- The moving plate of a spring-applied holding brake. Springs press it on a friction disc; an electromagnet pulls it back.
- Datum: shaft axis and the face toward the magnet; angles from +x.
- Magnet: inner pole 16.5 to 34 mm diameter, outer pole 56 to 74 mm, flux up to 0.9 mWb. The gap is 0.2 mm new, 0.4 worn.
- Six springs push with 57 N each at radius 32.5, 22° either side of 105, 225 and 345°.
- Friction lining on the far face: 44 to 55 mm diameter, up to 3.5 N m.
- Three fixed posts of 7.2 mm at radius 32, at 105, 225 and 345°, guide the plate and take that torque.
- Passing through: a turning 14.8 mm shaft; a connector 4.5 x 5.9 mm (radial x across) at 180°, radius 32, and outside it the connector's two 1 mm wires, at radius 35.7 and 1.25 mm either side of its middle; a 5.4 mm sleeve at 270°, radius 32.5.
- Housing bore 78.5 mm; dry.
- 20,000 a year.

The plate is part of the magnetic circuit, so it is soft steel, DC01. Its outline is flat work for one press stroke. Blanking leaves it slightly bowed, which matters over a 0.2 mm gap, so both faces are ground. Blackening slows rust.

Thickness follows the flux. Where it leaves the inner pole it crosses π × 34 × 5.6 = 598 mm², and 0.9 mWb there means 1.5 T, about as much as this steel carries well. Hence 5.6 mm.

The outside is 74 mm, to cover the outer pole. The 18 mm bore clears the shaft by 1.6 mm.

Open notches 7.5 mm wide slide on the posts with 0.3 mm of play. The torque puts 3.5 / 0.032 = 109 N on them. Even on one post that is under 3 MPa over its width. Two further notches, 9 and 6.4 mm wide, let the connector with its wires and the sleeve past without touching. All six springs still bear on solid steel.

CAD program (OpenSCAD, mm):

```openscad
// Armature.

$fn = 192;

BRAKE_D = 74;
BRAKE_PCD = 64;
ARMATURE_T = 5.6;
ARMATURE_BORE = 18;
SPACER_D = 7.2;
GUIDE_PLAY = 0.3;
GUIDE_ANGLES = [105, 225, 345];
WIRE_NOTCH = [9, 28];
SLEEVE_R = 32.5;
SLEEVE_NOTCH_W = 6.4;

CABLE_NOTCHES = [
    [180, WIRE_NOTCH[0], WIRE_NOTCH[1] + WIRE_NOTCH[0] / 2],
    [270, SLEEVE_NOTCH_W, SLEEVE_R]
];

// A ring with open notches, each [angle, width, radius to the centre of its round end].
module brake_plate_outline(bore, notches) {
    difference() {
        offset(r = 1.5) offset(delta = -1.5)
            difference() {
                circle(d = BRAKE_D);
                for (notch = notches)
                    rotate(notch[0])
                        hull()
                            for (x = [0, 10])
                                translate([notch[2] + x, 0])
                                    circle(d = notch[1]);
            }
        circle(d = bore);
    }
}

guides = [for (angle = GUIDE_ANGLES) [angle, SPACER_D + GUIDE_PLAY, BRAKE_PCD / 2]];

linear_extrude(height = ARMATURE_T)
    brake_plate_outline(ARMATURE_BORE, concat(guides, CABLE_NOTCHES));
```
